Copper wire enters a winding machine through a cast aluminium belt cover and runs on into a hollow spindle. This part closes the cover's hole and holds the eyelet that guides the wire. Distances are from the cover's outer face, along the spindle's axis.

- Cover: wall 4 mm thick, hole 30 mm across, on the axis.
- Eyelet: ceramic, neck 6 mm across and 5 mm long, flange 9 mm, put in from outside on the axis.
- Spindle: its tail, 16 mm across, slides toward the cover. The 13 mm flange of its own eyelet comes to 4.5 mm inside the outer face and must not touch.
- The wire runs inward under a pull of up to 39 N and drags on the eyelet.
- Lint should not get in round the part.
- Two per machine, so 80 a year.

Everything here is round and on one axis, so I turn the bush from 6061-T6 bar and anodise it.

The body is 29.95 mm across and 4 mm long. It fills the cover's hole through its whole wall and leaves 0.05 mm for glue. Outside, a flange 32 mm across and 3 mm thick covers the joint. The wire drags the eyelet inward, which presses this flange on the cover, so the glue need not hold alone.

The spindle needs the most care. At the end of its slide its eyelet would stop only 0.5 mm from a flat bush. I sink a recess into the inner end, 24 mm across and 2 mm deep. The gap grows to 2.5 mm, with 5.5 mm to spare round the 13 mm flange.

Behind the recess 5 mm of metal is left, the length of the ceramic eyelet's neck, which sits in a 6 mm hole.

The model, in build123d:

```python
"""Cover bush. It shuts the cover's hole but for the wire's eyelet; the recess clears the spindle's tail."""

from build123d import *

COVER_WALL = 4
COVER_HOLE = 30
COVER_BUSH_FLANGE, COVER_BUSH_RECESS = (32, 3), (24, 2)
EYELET_D = 6
ADD, CUT = Mode.ADD, Mode.SUBTRACT
X, Y, Z = Vector(1, 0, 0), Vector(0, 1, 0), Vector(0, 0, 1)
ORIGIN = [(0, 0, 0)]


def aim(at, way, across=None):
    """A place whose z points along way."""
    return Plane(origin=at, z_dir=way, x_dir=across or (Y if abs(Vector(way).X) > 0.9 else X - Vector(way) * Vector(way).X)).location


def boss(d, length, places=ORIGIN, way=Z, mode=ADD):
    with Locations(*[aim(p, way) for p in places]):
        Cylinder(d / 2, length, align=(Align.CENTER, Align.CENTER, Align.MIN), mode=mode)


def drill(d, depth, places=ORIGIN, way=Z):
    boss(d, depth, places, way, CUT)


def counterbore(d, depth, head, sunk, places, way):
    drill(d, depth, places, way)
    drill(head, sunk, places, way)


def outline(corners):
    """A sketch through corners (u, v) or (u, v, radius)."""
    points = [c[:2] for c in corners]
    turn = sum(a[0] * b[1] - b[0] * a[1] for a, b in zip(points, points[1:] + points[:1]))
    with BuildSketch(mode=Mode.PRIVATE) as shape:
        Polygon(*(points if turn > 0 else points[::-1]), align=None)
        for u, v, radius in (c for c in corners if len(c) > 2):
            fillet(shape.vertices().sort_by_distance((u, v, 0))[0], radius)
    return shape.sketch


def turned(corners, mode=ADD):
    """A section through corners (diameter, z), revolved about z."""
    revolve(Plane.XZ * outline([(c[0] / 2, *c[1:]) for c in corners]), Axis.Z, mode=mode)


def shaft(steps, start=0, edge=0.5):
    """Diameters along z, each (diameter, where it ends), chamfered at both ends."""
    corners, z = [(0, start), (steps[0][0] - 2 * edge, start)], start + edge
    for d, end in steps:
        corners, z = corners + [(d, z), (d, end)], end
    turned(corners[:-1] + [(d, z - edge), (d - 2 * edge, z), (0, z)])


with BuildPart() as bush:
    shaft([(COVER_HOLE - 0.05, 0), COVER_BUSH_FLANGE], -COVER_WALL)
    counterbore(EYELET_D, COVER_WALL + COVER_BUSH_FLANGE[1], *COVER_BUSH_RECESS, [(0, 0, -COVER_WALL)], Z)

result = bush.part
```
